The control box of a rehab robot is an aluminium tray with back, floor and lid. It still needs its front and two sides, in a form that comes off for service.

- Datum: outside of the tray's back wall, at the floor.
- Tray: 210 mm wide, 282 tall, 158 deep.
- Each side has four M3 nuts, at heights 12 and 270 and depths 30 and 128.
- A 2.8 kg battery inside is pressed forward by a foam pad. Its front face must be held 158.5 mm from the datum.
- The patient's back is in front, so stay within 175 mm of the datum.
- Braking resistors and converters inside give off heat; there is no fan. Fingers must stay out.
- Indoor use, wiped with disinfectant. 150 a year.

One sheet bent to a U closes all three open sides with two folds and no seams. It slides over the tray from above, and eight M3 screws in the sides hold it.

The sheet is 5052-H32, 1.5 mm thick, laser cut, bent and powder coated. Inside, the U is 210 mm wide, to lie against the tray's sides. Its front stands at 158.5 mm, so it touches the battery and backs up the foam pad, and it clears the tray's edges by 0.5 mm. Outside it reaches 160 mm.

The heat leaves by convection. Each side has three slots low down, at 45 to 65 mm, and three high up, at 215 to 235 mm, so warm air rises out and cool air follows. Each slot is 70 mm long but only 4 mm high, too narrow for a finger. The twelve together open about 33 cm².

The model, in CadQuery:

```python
"""Box hood: x runs across from the tray's middle, y up from the underside of its floor, z forward from the outside of its back wall."""

import cadquery as cq

BOX_W = 210
BOX_H = 282
BOX_DEPTH = 158
BOX_HOOD_T = 1.5
BOX_FRONT = BOX_DEPTH + BOX_HOOD_T + 0.5
CLEARANCE = {2: 2.4, 2.5: 2.9, 3: 3.4, 4: 4.5, 5: 5.5, 6: 6.6, 8: 9}


def grid(xs, ys):
    return [(x, y) for x in xs for y in ys]


BOX_TAB_HOLES = grid((12, BOX_H - 12), (30, BOX_DEPTH - 30))
LOUVRES, LOUVRE = grid((45, 55, 65, 215, 225, 235), [BOX_DEPTH / 2]), (70, 4)


def channel(width, height, length, wall):
    """A sheet bent to a U, its legs running from z = 0 to the web at the top. The inner radius is the wall."""
    outer = (
        cq.Workplane("XY")
        .box(width, length, height, centered=(True, False, False))
        .edges("|Y and >Z")
        .fillet(2 * wall)
    )
    inner = (
        cq.Workplane("XY")
        .box(width - 2 * wall, length, height - wall, centered=(True, False, False))
        .edges("|Y and >Z")
        .fillet(wall)
    )
    return outer.cut(inner)


half = BOX_W / 2 + BOX_HOOD_T
tab_holes = (
    cq.Workplane("YZ")
    .pushPoints(BOX_TAB_HOLES)
    .circle(CLEARANCE[3] / 2)
    .extrude(half, both=True)
)
louvres = (
    cq.Workplane("YZ")
    .pushPoints(LOUVRES)
    .slot2D(*LOUVRE, 90)
    .extrude(half, both=True)
)
hood = channel(2 * half, BOX_FRONT, BOX_H, BOX_HOOD_T).cut(tab_holes).cut(louvres)

result = hood
```
